This part carries a rocking lever and a metal bellows where motion leaves a fuel tank. Fuel fills the bellows; outside it must stay dry. Heights count from the seat in the case.
- Case: 27 mm recess, 18 mm sealing bore, floor 7.4 mm thick.
- Below the floor: an M17 x 1 nut, 4 mm thick.
- A 2 mm pin, 11.3 mm off the axis, sets the direction.
- Bellows: 16 mm bore, 2 mm cuff starting at 1.5 mm, to be soldered.
- Lever: 2 mm pivot pin at 10.5 mm; 8 mm hub, 8 mm long, crowned to rock in its bore (full size over the middle 1 mm, tapering to 5.5 mm at both ends); below it a 5.5 mm shank that runs out through the bottom. It rocks up to 7.9°.
- The lever's bellows cap is at 17.5 mm.
- 3.45 bar test pressure; about 110 N thrust on the lever.
- 1,000 a year.

Apart from its pin holes the part is round about one axis, so it is turned from brass C360, which solders well, and tinned for the joint.

A 26.5 mm flange, 1.5 mm thick, sits on the seat. Above it, a 15.9 mm spigot leaves a 0.05 mm solder gap in the bellows' cuff. A 13 mm neck with an 8.2 mm bore carries the pivot pin, peened flush at both ends so that it stays clear of the bellows.

The throat below is bored 13.5 mm. The shank would touch its lower end, 22.9 mm under the pivot, at 9.8°, against the 7.9° needed. The price is a thin wall, 1.1 mm under the seal groove and the thread.

The groove holds a 1.5 mm O-ring in the 18 mm bore, squeezed by 23%. The tail is 12.4 mm long, 1 mm more than floor and nut.

The part in CadQuery (millimetres):

```python
"""Bellows holder."""

import cadquery as cq

SEAT_DEPTH = 18
PIN_D = 2
PIN_L = 13
PIN_HEAD = 2.6
PIN_FIT = 1.98
BELLOWS_BORE = 16
FOLDS = 10
FOLD_PITCH = 1.4
CUFF = 2
SPIGOT_D = BELLOWS_BORE - 0.1  # solder gap
HOLDER_M, HOLDER_TAIL, HOLDER_D, HOLDER_T, NECK_D, NECK_H = 17, 12.4, 26.5, 1.5, PIN_L, 13.5
NECK_BORE, THROAT_D, THROAT_TOP = 8.2, 13.5, 2
LAND_D = 17.95
LAND_L = 5
RING_ROOT = 15.7
RING_GROOVE = 2
RING_Z = 2.5
KEY_R = 11.3
BELLOWS_L = FOLDS * FOLD_PITCH + 2 * CUFF
ROCK_DEPTH = SEAT_DEPTH - HOLDER_T - BELLOWS_L / 2  # the lever rocks at the middle of the bellows, which then only bends


def barrel(d, z0, z1):
    """A round step, or a bore, from z0 to z1."""
    return cq.Workplane("XY", origin=(0, 0, z0)).circle(d / 2).extrude(z1 - z0)


def make_peened_pin(length):
    """A pin along z, flush at both ends in its countersinks."""
    end = length / 2
    shank = end - (PIN_HEAD - PIN_D) / 2
    return (
        cq.Workplane("XZ")
        .polyline([
            (0, -end),
            (PIN_HEAD / 2, -end),
            (PIN_D / 2, -shank),
            (PIN_D / 2, shank),
            (PIN_HEAD / 2, end),
            (0, end),
        ])
        .close()
        .revolve(360, (0, 0), (0, 1))
    )


def blind_hole(d, depth):
    """A drilled hole down from z = 0, with the drill's point."""
    return (
        cq.Workplane("XZ")
        .polyline([(0, 0), (d / 2, 0), (d / 2, -depth), (0, -depth - 0.3 * d)])
        .close()
        .revolve(360, (0, 0), (0, 1))
    )


def make_pivot_pin():
    return make_peened_pin(PIN_L)


throat = (
    blind_hole(THROAT_D, HOLDER_TAIL + THROAT_TOP)
    .rotate((0, 0, 0), (1, 0, 0), 180)
    .translate((0, 0, -HOLDER_TAIL))
)
pivot = (
    make_pivot_pin()
    .rotate((0, 0, 0), (1, 0, 0), -90)
    .translate((0, 0, SEAT_DEPTH - ROCK_DEPTH))
)

holder = (
    barrel(HOLDER_M, -HOLDER_TAIL, -LAND_L)
    .faces("<Z").edges().chamfer(0.7)
    .union(barrel(LAND_D, -LAND_L, -RING_Z - RING_GROOVE / 2))
    .union(barrel(RING_ROOT, -LAND_L, 0))
    .union(barrel(LAND_D, -RING_Z + RING_GROOVE / 2, 0))
    .union(barrel(HOLDER_D, 0, HOLDER_T))
    .union(barrel(SPIGOT_D, HOLDER_T, HOLDER_T + CUFF))
    .union(barrel(NECK_D, HOLDER_T, NECK_H))
    .cut(barrel(NECK_BORE, -HOLDER_TAIL, NECK_H))
    .cut(throat)
    .cut(pivot)
    .cut(barrel(PIN_FIT, 0, HOLDER_T).translate((KEY_R, 0, 0)))
)

result = holder
```
